Base of a 96-tube cryogenic rack; 100,000 a year. Datum: bench, centre of foot.

- Foot 127.76 x 85.48 mm. The key of a nest enters a notch 5 wide, 3 high, in the end wall beside tube A1, at x -63.9, y 31.5. Tubes 8 x 12 at 9 mm, centred, undersides at z 8.5 and readable from below.
- Tube, from its underside: cone 5.55 to 6.95 mm across at 3.4 to 5; barrel 7.07 at 19.5; four pointed foot ribs, 6.4 across, 1 wide from 1.7 up. Enters at any angle, then resists 80 N mm.
- Lid: rim at z 26.2, inside 124.6 x 82.3; keys 1.2 wide, 0.8 deep, in both long walls at x 57.2.
- Two latches: 2.4 mm pins at x ±57.4, z 26, tips at y ±20.35, pushed in from above; cheeks 36 apart outside; tails 9.6 below the pins stop at x 62.0 shut, 54.9 open. Pull 5 N up each.
- Stands on a like lid with corner ribs 124.2 x 82.0 overall, 1 high; 25 N from above.
- -196 to 121 C; light.

The base needs 96 accurate wells, low mass and resistance to 121 C. Injection-moulded PP gives all three, as a hollow form with 1.5 mm walls.

- Each well is 7.35 mm square at the top and 7.1 at the seat, with a 1 mm lead-in. A round cone seat carries the tube.
- Below it, a 6.6 mm hole clears the ribs by 0.1 mm. Four lugs reach in to 5.6 mm and stop them. Their 60 degree points turn a falling tube aside.
- The deck, 124.1 x 81.8 mm, leaves the lid 0.25 mm a side. Keyways at one end only make it fit one way.
- Each hinge eye is two half-eyes, one open upward and one downward, so the mould needs no slides. The rear half holds the pin down: 2.5 N on about 0.8 x 2.4 mm is 1.3 MPa.
- Three braces, 0.8 mm thick, end in feet that stand on the lid below.
- The gate sits mid-grid, so the wells shrink evenly.

CAD program (CadQuery, mm):

```python
"""Rack."""

from math import radians, tan
import cadquery as cq

WALL = 1.5
DRAFT = 0.5
PLAY = 0.25
LEAN = tan(radians(DRAFT))
CAPPED_L = 44
BARREL_END_D = 6.95
CONE_Z = 5
FOOT_H = 3.4
FOOT_D = 5.55
CONE_SLOPE = (BARREL_END_D - FOOT_D) / (CONE_Z - FOOT_H)
POINT_SLOPE = tan(radians(60))  # ribs and lugs end in points, which turn a falling tube past each other
LENGTH, WIDTH, CORNER = 127.76, 85.48, 2  # SBS plate, ANSI/SLAS 1
COLUMNS, ROWS, PITCH = 12, 8, 9  # wells 96, ANSI/SLAS 4
STEP_Z, DECK_Z, CAP_TOP_Z = 26.2, 29, 52.5
DECK_L, DECK_W = 124.1, 81.8
DECK_LEAD = 0.6  # lead-in for the lid
KEY_X, GROOVE_R, GROOVE_DEPTH, KEY_W, KEY_H = 57.2, 1, 0.7, 1.2, 0.8
NOTCH_W, NOTCH_H = 5, 3  # in the foot beside A1, for the key of a nest
MOUTH_W = 8.5
WELL_W, WELL_END_W, LEAD_IN = 7.35, 7.1, 1
TUBE_Z = CAP_TOP_Z - CAPPED_L
HOLE_D, HOLE_Z, SLEEVE_D = 6.6, 10, 8  # round hole under each seat, in which the tube's ribs turn freely
LUG_D, LUG_W, LUG_Z = 5.6, 0.8, 11.8  # four lugs in that hole stop the ribs
BLOCK_Z, BLOCK_RIM = 13, 0.5  # underside of the well block
BRACES, BRACE_PITCH, BRACE_T, BRACE_FOOT_Y = 3, 4 * PITCH, 0.8, 38  # their feet stand on the lid below in a stack
SPRUE_D = 2.2  # boss for the gate, in the middle of the grid
BAY_X, BAY_END_X, BAY_W, BAY_WALL, BAY_Z = 54.8, 62.05, 36.3, 1.6, 15.9  # pocket behind the skirt for each latch
PIVOT_X = 57.4
PIVOT_Z = 26
PIN_D = 2.4
PIN_PLAY = 0.2
SEAT_Y = (BAY_W + BAY_WALL) / 2 + 0.1
WELLS = [((c - (COLUMNS - 1) / 2) * PITCH, ((ROWS - 1) / 2 - r) * PITCH) for r in range(ROWS) for c in range(COLUMNS)]
SIDES = (-1, 1)


def both_ends(x):
    return [(end * x, 0) for end in SIDES]


def at_keys(y):
    return [(KEY_X, side * y) for side in SIDES]


def copies(part, points):
    """The part, repeated at each point"""
    return cq.Workplane("XY").pushPoints(points).eachpoint(lambda loc: part.val().moved(loc))


def cone(r0, r1, z0, height):
    return cq.Workplane(obj=cq.Solid.makeCone(r0, r1, height, cq.Vector(0, 0, z0), cq.Vector(0, 0, 1)))


def block(length, width, z0, z1, taper=DRAFT, corner=0):
    """A drafted block. Its sizes hold at z0; a positive taper narrows it toward z1."""
    if taper < 0:  # drawn from its wide end, to keep the corners sharp
        growth = 2 * abs(z1 - z0) * tan(radians(-taper))
        length, width = length + growth, width + growth
        z0, z1, taper = z1, z0, -taper
    outline = cq.Sketch().rect(length, width)
    if corner:
        outline = outline.vertices().fillet(corner).reset()
    return cq.Workplane("XY", origin=(0, 0, z0)).placeSketch(outline).extrude(z1 - z0, taper=taper)


def well():
    """Lead-in, square shaft, funnel, a round seat that matches the tube's cone, and the hole with its lugs"""
    def seat(d):
        return d / 2, TUBE_Z + FOOT_H + (d - FOOT_D) / CONE_SLOPE

    seat_r, seat_z = seat(BARREL_END_D + 0.05)
    side = [(WELL_END_W / 2, HOLE_Z), (WELL_END_W / 2, seat_z), (WELL_W / 2, DECK_Z - LEAD_IN), (MOUTH_W / 2, DECK_Z)]
    eave_z, root = LUG_Z - LUG_W / 2 * POINT_SLOPE, LUG_W / 2 + 0.05
    shaft = (
        cq.Workplane("XZ")
        .polyline([(0, HOLE_Z), (HOLE_D / 2 - 0.03, HOLE_Z), seat(HOLE_D), (seat_r, seat_z), (seat_r + PITCH, seat_z + PITCH),
                   (seat_r + PITCH, DECK_Z), (0, DECK_Z)])
        .close()
        .revolve(360, (0, 0, 0), (0, 1, 0))
    )
    for plane in ("XZ", "YZ"):
        shaft = shaft.intersect(
            cq.Workplane(plane).polyline(side + [(-x, z) for x, z in reversed(side)]).close().extrude(PITCH, both=True)
        )
    # Each lug's ridge rises along the tube's cone, just clear of it
    profile = [(-root, HOLE_Z - 2), (root, HOLE_Z - 2), (LUG_W / 2, eave_z), (0, LUG_Z), (-LUG_W / 2, eave_z)]
    outline = cq.Wire.makePolygon([cq.Vector(LUG_D / 2, y, z) for y, z in profile], close=True)
    lug = cq.Workplane(obj=cq.Solid.extrudeLinear(outline, [], cq.Vector(CONE_SLOPE / 2, 0, 1) * 1.7))
    for turn in range(4):
        shaft = shaft.cut(lug.rotate((0, 0, 0), (0, 0, 1), 90 * turn))
    return shaft


def pin_way(toward):
    """Half of each hinge eye and the way to it: from above (+1) in the bay's face, from below (-1) behind it."""
    eye_d, back_y = PIN_D + PIN_PLAY, SEAT_Y + toward * 0.05  # the halves overlap, so that the mould shuts steel on steel
    eye = cq.Workplane("XZ", origin=(PIVOT_X, back_y, PIVOT_Z)).circle(eye_d / 2).extrude(toward * BAY_WALL)
    return (
        block(eye_d, BAY_WALL, PIVOT_Z, DECK_Z if toward > 0 else BLOCK_Z, -DRAFT)
        .translate((PIVOT_X, back_y - toward * BAY_WALL / 2, 0))
        .union(eye)
        .mirror("XZ", union=True)
        .mirror("YZ", union=True)
    )


def rack_hollow():
    """The room under the deck, round the well block, the latch bays and the braces"""
    under_deck = (
        cq.Sketch()
        .rect(DECK_L - 2 * WALL, DECK_W - 2 * WALL)
        .push(at_keys(DECK_W / 2 - WALL))
        .rect(KEY_W + 2 * WALL, 2 * KEY_H, mode="s")
        .reset()
    )
    bays = block(LENGTH, BAY_W + 2 * BAY_WALL, BLOCK_Z, DECK_Z, -DRAFT).cut(
        copies(block(LENGTH - 2 * BAY_X, BAY_W, BAY_Z, BLOCK_Z, -DRAFT), both_ends(LENGTH / 2))
    )
    # Braces, with a foot at each long wall
    brace = block(BRACE_T, WIDTH, 0, DECK_Z, -DRAFT).cut(block(LENGTH, 2 * BRACE_FOOT_Y, 0, BLOCK_Z))
    braces = copies(brace, [((n - (BRACES - 1) / 2) * BRACE_PITCH, 0) for n in range(BRACES)])
    # A sleeve round the hole under each seat
    sleeve = cone(SLEEVE_D / 2, SLEEVE_D / 2 + (BLOCK_Z - HOLE_Z) * LEAN, HOLE_Z, BLOCK_Z - HOLE_Z)
    # Notch beside A1
    notch = block(4 * WALL, NOTCH_W, 0, NOTCH_H, 10).translate((-LENGTH / 2, WELLS[0][1], 0))
    return (
        block(LENGTH - 2 * WALL, WIDTH - 2 * WALL, 0, STEP_Z - WALL, corner=CORNER - WALL)
        .union(cq.Workplane("XY", origin=(0, 0, STEP_Z - WALL)).placeSketch(under_deck).extrude(DECK_Z - STEP_Z))
        .cut(block(COLUMNS * PITCH + 2 * BLOCK_RIM, ROWS * PITCH + 2 * BLOCK_RIM, BLOCK_Z, DECK_Z, -DRAFT))
        .cut(bays)
        .cut(braces)
        .union(pin_way(-1))
        .cut(copies(sleeve, WELLS))
        .union(notch)
    )


deck = block(DECK_L, DECK_W, STEP_Z, DECK_Z, corner=1).faces(">Z").edges().chamfer(DECK_LEAD)
rack = block(LENGTH, WIDTH, 0, STEP_Z, corner=CORNER).union(deck)
# Grooves down the skirt, and flared keyways that let the lid on one way only
rack = (
    rack.cut(copies(cone(GROOVE_R, GROOVE_R + 0.25, 0, STEP_Z), at_keys(WIDTH / 2 + GROOVE_R - GROOVE_DEPTH)))
    .cut(copies(block(KEY_W + 2 * PLAY, 2 * KEY_H, STEP_Z, DECK_Z, -DRAFT), at_keys(DECK_W / 2)))
    .cut(copies(block(KEY_W + 2 * PLAY, 2 * KEY_H, DECK_Z - 2 * DECK_LEAD, DECK_Z, -25), at_keys(DECK_W / 2)))
)
# Latch bays and hinge eyes
rack = (
    rack.cut(copies(block(BAY_END_X - BAY_X, BAY_W, BAY_Z, DECK_Z, -DRAFT), both_ends((BAY_X + BAY_END_X) / 2)))
    .cut(pin_way(1))
    .cut(rack_hollow())
    .cut(copies(well(), WELLS))
)
# Boss for the gate
rack = rack.union(cone(SPRUE_D / 2 + 2 * LEAD_IN * LEAN, SPRUE_D / 2, DECK_Z - LEAD_IN, LEAD_IN))

result = rack
```
